One pin is to serve four joints on a pallet truck: two in the hand tiller and one under each fork tip.

- Every joint has a 10 mm bore and measures 60 mm over its outer faces, which are the datum.
- Tiller hinge: the outer walls are 3 mm steel tube, which may be 0.5 mm wider or narrower than 60 mm. Inside them, lugs with lined bronze bushes swing through 85°. Each bush is 10 mm long and ends 0.7 mm short of the wall.
- Gas spring eye, in the same tube: 500 N.
- Fork tips: two 6.35 mm steel lugs, with a free-running plastic roller between them.
- Worst load: 9.4 kN across the hinge, when somebody leans on the lowered tiller with 1,000 N.
- It must come out for service with hand tools.
- Dry indoor use, with floor dust at the fork tips.
- Quantity: 600 a year.

The hinge decides the strength. In double shear 9.4 kN gives 9,400/(2 x 77.9 mm²) = 60 MPa, which is low. Bending asks more: half the load acts in the middle of each tube wall, 7.2 mm from the middle of the bush, and 4,700 x 7.2/97 mm³ = 349 MPa. The steel chosen below yields at 750 MPa or more, so the pin holds twice over, and wear in the bushes matters more. The pin is therefore turned from quenched and tempered 42CrMo4, induction hardened and ground to 9.96 mm, which runs with 0.04 mm of play in a 10 mm bore.

A head 14 mm across and 2 mm thick stops it on one side. On the other, a groove 1.1 mm wide and 9.6 mm in diameter takes a standard 10 mm circlip. The groove starts 60.7 mm from the head. At 60.1 mm it would leave at most 0.2 mm of end play in a joint of just 60 mm, but on a tube 60.5 mm wide the circlip would miss its groove by 0.3 mm. Shim washers 10 x 16 under the circlip take up the play, which is at most 0.8 mm in a joint of just 60 mm and 1.3 mm on the narrowest tube. Taking off the circlip frees it.

The end beyond the groove is 2.3 mm long, with a 0.8 mm chamfer to lead it through the bores.

The model, in CadQuery:

```python
"""Small pin."""

import cadquery as cq

SMALL_PIN_D = 10
PIN_PLAY = 0.04
STEM = (60, 50)
STEM_EXTRA = 0.6  # the tube may be 0.5 wider, and the thinnest shim takes 0.1


def lathe(points):
    """Revolves a half section of (radius, z) about the z axis."""
    return cq.Workplane("XZ").polyline(points).close().revolve(360, (0, 0), (0, 1))


CIRCLIP = {10: (9.6, 1.1, 1), 20: (19, 1.3, 1.2), 35: (33, 1.6, 1.5)}  # DIN 471: groove's diameter and width, ring's thickness
PIN_HEAD = {10: (14, 2), 20: (26, 3)}
PIN_TAIL, CLIP_GAP = 2.3, 0.1


def pin_end(d, groove_at, way, play=PIN_PLAY):
    """Half section of a pin's end, from its circlip groove to the axis."""
    (root, width, _), r = CIRCLIP[d], (d - play) / 2
    steps = [(r, 0), (root / 2, 0), (root / 2, width), (r, width), (r, width + PIN_TAIL - 0.8), (r - 0.8, width + PIN_TAIL), (0, width + PIN_TAIL)]
    return [(radius, groove_at + way * z) for radius, z in steps]


def headed_pin(d, grip, play=PIN_PLAY):
    """z = 0 is the underside of the head."""
    head, high = PIN_HEAD[d]
    return lathe([(0, -high), (head / 2 - 0.5, -high), (head / 2, 0.5 - high), (head / 2, 0), ((d - play) / 2, 0), *pin_end(d, grip + CLIP_GAP, 1, play)])


def make_small_pin():
    return headed_pin(SMALL_PIN_D, STEM[0] + STEM_EXTRA)


result = make_small_pin()
```
